Wheel body for a rail shuttle, 800 a year. Measure z outward from the tread's back face.

It carries a moulded polyurethane tread, 140 mm in diameter and 52 wide, at least 6 thick. Two 6205 C3 bearings (52 outside, 15 wide) sit at z = -1 to 14 and 26 to 41, on a fixed axle. The first must be held axially both ways. Load is 7 kN at the tread's middle, at up to 210 rpm.

A chain sprocket sits against the back face: pilot bore 58, 3.5 deep, with four M6 screws on a 68 circle. It brings 31 N m at peak. A cover is pressed 3.5 mm into the front of the bearing bore; its spokes reach a radius of 53 and need a recessed face at z = 45. The wheel runs warm in long duty, and vehicle mass counts.

The load stands still while the hub turns, so the bearings' outer rings would creep in a loose bore. I use 6061 for its mass, but it grows more than the rings when warm. The bore is therefore a tight 52 P7, between 51.949 and 51.979. That alone isn't enough: the smallest ring, 51.987, has only 0.008 mm of grip in the largest bore, and the aluminium outgrows it by 0.0006 mm per kelvin, so 13 K of warming frees it. Both outer rings must go in with bearing retaining compound.

Rim and bearing seat are turned in one chucking, so the tread runs true. A lip of 46 mm behind the first bearing and a circlip groove in front of it fix its place; the second is held by the press fit and the compound.

The tread's bed is 124 in diameter between two lips of 128, which key the tyre sideways as well as the bond. Ramps lead from bed to lips.

At the back a boss, 58 in diameter and 3 high, centres the sprocket, with four M6 threads, 12 deep. The front is dished by 7 for the cover. The rim's face also has four shallow 4 mm holes.

CAD program (CadQuery, mm):

```python
"""Aisle hub."""

import math
import cadquery as cq

PITCH = {3: 0.5, 4: 0.7, 5: 0.8, 6: 1, 8: 1.25, 10: 1.5, 12: 1.75}
TAP_DRILL = {3: 2.5, 4: 3.3, 5: 4.2, 6: 5, 8: 6.8, 10: 8.5, 12: 10.2}
SPROCKET_PCD = 68
TYRE_T = 6
AISLE_D = 140
WHEEL_W = 52
TYRE_BED = 2
RIM_LIP = 5
RIM_W, DISH, DISH_SLOPE = 7, 7, 3
BALANCE_HOLE, BALANCE_ANGLES = (4, 3), (-5, 25, 85, 235)
WHEEL_BEARING = (25, 52, 15)
BOSS_D, BOSS_H, HUB_LIP_D, BEARINGS_AT = 58, 3, 46, (-1, 26)  # the tread's crown lies between the bearings
HUB_BORE = WHEEL_BEARING[1] - 0.04  # the outer rings turn, in aluminium that runs warm; a lip and a circlip locate the first one
CIRCLIP_AT = BEARINGS_AT[0] + WHEEL_BEARING[2]
CIRCLIP_GROOVE = (55, 2.15)  # DIN 472, 52 bore


def circle_of(pcd, count, start=45):
    angles = [math.radians(start + 360 * k / count) for k in range(count)]
    return [(pcd / 2 * math.cos(a), pcd / 2 * math.sin(a)) for a in angles]


def drill(body, spots, z, d, depth):
    """Holes from height z, upwards or, with a negative depth, downwards."""
    return body.cut(cq.Workplane("XY", origin=(0, 0, z)).pushPoints(spots).circle(d / 2).extrude(depth))


def tap(body, spots, z, m, depth):
    """Blind threads, drilled two pitches deeper."""
    body = drill(body, spots, z, TAP_DRILL[m], depth + 2 * PITCH[m])
    return drill(body, spots, z, m, depth)


def spin(profile):
    """The solid that corners (radius, z) sweep about z."""
    return cq.Workplane("XZ").polyline(profile).close().revolve(360, (0, 0, 0), (0, 1, 0))


def hub_bore(d):
    """The inside of a hub, from the rim to the lip behind the bearings."""
    rim, bore, floor = d / 2 - TYRE_T - RIM_W, HUB_BORE / 2, WHEEL_W - DISH
    lip = BEARINGS_AT[0]
    return [(rim, WHEEL_W), (rim - DISH_SLOPE, floor), (bore + 0.5, floor), (bore, floor - 0.5), (bore, lip), (HUB_LIP_D / 2, lip), (HUB_LIP_D / 2, -BOSS_H)]


def hub_rim(d):
    """The tyre's bed, between two lips."""
    r, ramp = d / 2 - TYRE_T, 2 * TYRE_BED
    return [(r, 0), (r, RIM_LIP), (r - TYRE_BED, RIM_LIP + ramp), (r - TYRE_BED, WHEEL_W - RIM_LIP - ramp), (r, WHEEL_W - RIM_LIP), (r, WHEEL_W)]


def wheel_hub(d, balance=()):
    boss, ring = BOSS_D / 2 - 0.02, d / 2 - TYRE_T - RIM_W / 2
    hub = spin([*hub_bore(d), (boss - 0.5, -BOSS_H), (boss, 0.5 - BOSS_H), (boss, 0), *hub_rim(d)])
    hub = drill(hub, [(0, 0)], CIRCLIP_AT, *CIRCLIP_GROOVE)
    hub = tap(hub, circle_of(SPROCKET_PCD, 4), 0, 6, 12)
    hole_d, hole_depth = BALANCE_HOLE
    for angle in balance:
        hub = drill(hub, circle_of(2 * ring, 1, angle), WHEEL_W, hole_d, -hole_depth)
    return hub


result = wheel_hub(AISLE_D, BALANCE_ANGLES)
```
